- Carries battery and electronics, about 5 kg, in a walking carrier's equipment box. Shocks double the weight. The payload does not rest on it.
- Datum: the box's centre, x along and y across.
- It lies on two slotted rails, whose tops run from y = 130 to 160 on each side and take M5 nuts.
- Joining plates 3 mm thick lie on these rails from x = 17 to 105, fore and aft. Posts 30 mm square stand at x = 280, y = 145 in all four corners.
- The end walls' inner faces are at x = 295.5 on both sides.
- Battery: 200 x 140 mm, in the middle. Four motor drivers, 80 x 60 mm, at x = 170, y = 78 in each quarter. A circuit board, 64 x 124 mm, at (252, 56).
- Computer, 70 x 110 mm, at (-250, -55); radio, 60 x 50 mm, at (-250, 40); lidar box, 60 x 44 mm, at (-250, 100); converter, 70 x 56 mm, at (-165, 0); contactor, 40 x 60 mm, at (135, 0); main fuse, 26 x 70 mm, at (190, 0); fuse block, 60 x 100 mm, at (252, -68); brake chopper, 80 x 44 mm, at (0, -100).
- These units and the drivers each have two M4 threads underneath, on the middle line along their longer side, 10 mm from its ends. Four rubber buffers with M4 threads stop the battery's ends, at x = 107.2, y = 50 in each quarter. Two straps hold it down, with M4 screws at x = 60, y = 86 in each quarter, into clinch nuts pressed into the floor. The board stands on four pressed-in M3 standoffs, 54 x 114 mm apart.
- Dry, with dust. 30 a year.

The rails' tops are partly taken by joining plates and posts, so the floor reaches onto them only where they are free. The main sheet is 584 x 256 mm and ends just inside the rails. Three tabs on each side widen it to 320 mm, and the notches between them clear the plates by 2 mm. The four outer tabs take eight M5 screws; the narrow middle ones only rest on the rails.

It is one flat laser-cut piece of 2 mm 5052-H32, powder-coated. All mounting holes are cut in the same setting, so the equipment needs no marking out, and most of it is screwed from below before the floor goes in.

The 27 N battery sags it by about 27 x 260³/(48 x 70,000 x 200) = 0.7 mm, if a 300 mm strip shares the load. Shocks double that, which the equipment tolerates, so I add no folded edges or ribs.

The model, in build123d:

```python
"""Box floor."""

from build123d import *

BOTH = (1, -1)
RAIL = 30
INNER_Y = 145
CLEAR = {3: 3.4, 4: 4.5, 5: 5.5, 8: 8.5}
CLINCH = {4: (5.4, 7.9), 5: (6.4, 8.7)}  # shank, body
FLOOR_T, FLOOR_X, FLOOR_Y, FLOOR_TABS, FLOOR_SCREWS = 2, 292, 128, [(-263, -107), (-15, 15), (107, 263)], (-245, -120, 120, 245)
BATTERY = (200, 140, 95)
STRAP_X = 60
STRAP_SCREW = 86
BUFFER_D = 15
BUFFER_Y = 50
BUFFER_SQUEEZE = 0.3
DRIVER, DRIVER_AT = (80, 60, 24), (170, 78)
DEVICES = {
    "Computer": ((70, 110, 45), (-250, -55), {"power": (20, -40), "serial": (20, -15), "usb": (-20, 35), "net": (20, 40)}),
    "Radio": ((60, 50, 25), (-250, 40), {"power": (18, -14), "net": (-18, -14), "lidar": (-18, 14), "antenna": (18, 14)}),
    "Lidar box": ((60, 44, 22), (-250, 100), {"power": (20, 12), "net": (-18, 10), "lidar": (2, -10)}),
    "Converter": ((70, 56, 28), (-165, 0), {"in": (27, 0), "computer": (-24, -18), "radio": (-24, 0), "lidar": (-24, 18)}),
    "Contactor": ((40, 60, 50), (135, 0), {"in": (0, 20), "out": (0, -20), "coil": (10, 0)}),
    "Main fuse": ((26, 70, 24), (190, 0), {"in": (0, 25), "out": (0, -25), "switch": (0, -8)}),
    "Fuse block": ((60, 100, 30), (252, -68), {"plus": (-18, 38), "minus": (18, 38), "board": (0, 38), "rail": (0, 20), "chopper": (-18, -42),
                                               **{k: (-18 + 36 * (k % 2), -2 - 20 * (k // 2)) for k in range(4)}}),
    "Brake chopper": ((80, 44, 25), (0, -100), {"rail": (26, -10)}),
}
BOARD_AT = (252, 56)
BOARD_HOLES = (27, 57)
BUFFER_HOLES = [(sx * ((BATTERY[0] + BUFFER_D) / 2 - BUFFER_SQUEEZE), sy * BUFFER_Y) for sx in BOTH for sy in BOTH]
STRAP_HOLES = [(sx * STRAP_X, sy * STRAP_SCREW) for sx in BOTH for sy in BOTH]
BOARD_SCREWS = [(sx * BOARD_HOLES[0], sy * BOARD_HOLES[1]) for sx in BOTH for sy in BOTH]
FLOOR_HOLES = [(x, s * INNER_Y) for x in FLOOR_SCREWS for s in BOTH]


def feet_of(size):
    """The two tapped holes under a device, along its longer side."""
    return [(s * (size[0] / 2 - 10), 0) if size[0] > size[1] else (0, s * (size[1] / 2 - 10)) for s in BOTH]


DEVICE_HOLES = [(x + u, y + v) for size, (x, y), _ in DEVICES.values() for u, v in feet_of(size)]
DEVICE_HOLES += [(sx * DRIVER_AT[0] + u, sy * DRIVER_AT[1] + v) for sx in BOTH for sy in BOTH for u, v in feet_of(DRIVER)]

with BuildPart() as part:
    with BuildSketch() as sketch:
        Rectangle(2 * FLOOR_X, 2 * FLOOR_Y)
        for x0, x1 in FLOOR_TABS:
            with Locations(((x0 + x1) / 2, 0)):
                Rectangle(x1 - x0, 2 * INNER_Y + RAIL)
        fillet(sketch.vertices(), 5)
        for holes, d in ((FLOOR_HOLES, CLEAR[5]), (DEVICE_HOLES + BUFFER_HOLES, CLEAR[4]), (STRAP_HOLES, CLINCH[4][0]),
                         ([(BOARD_AT[0] + x, BOARD_AT[1] + y) for x, y in BOARD_SCREWS], 4.2)):
            with Locations(*holes):
                Circle(d / 2, mode=Mode.SUBTRACT)
    extrude(amount=FLOOR_T)

result = part.part
```
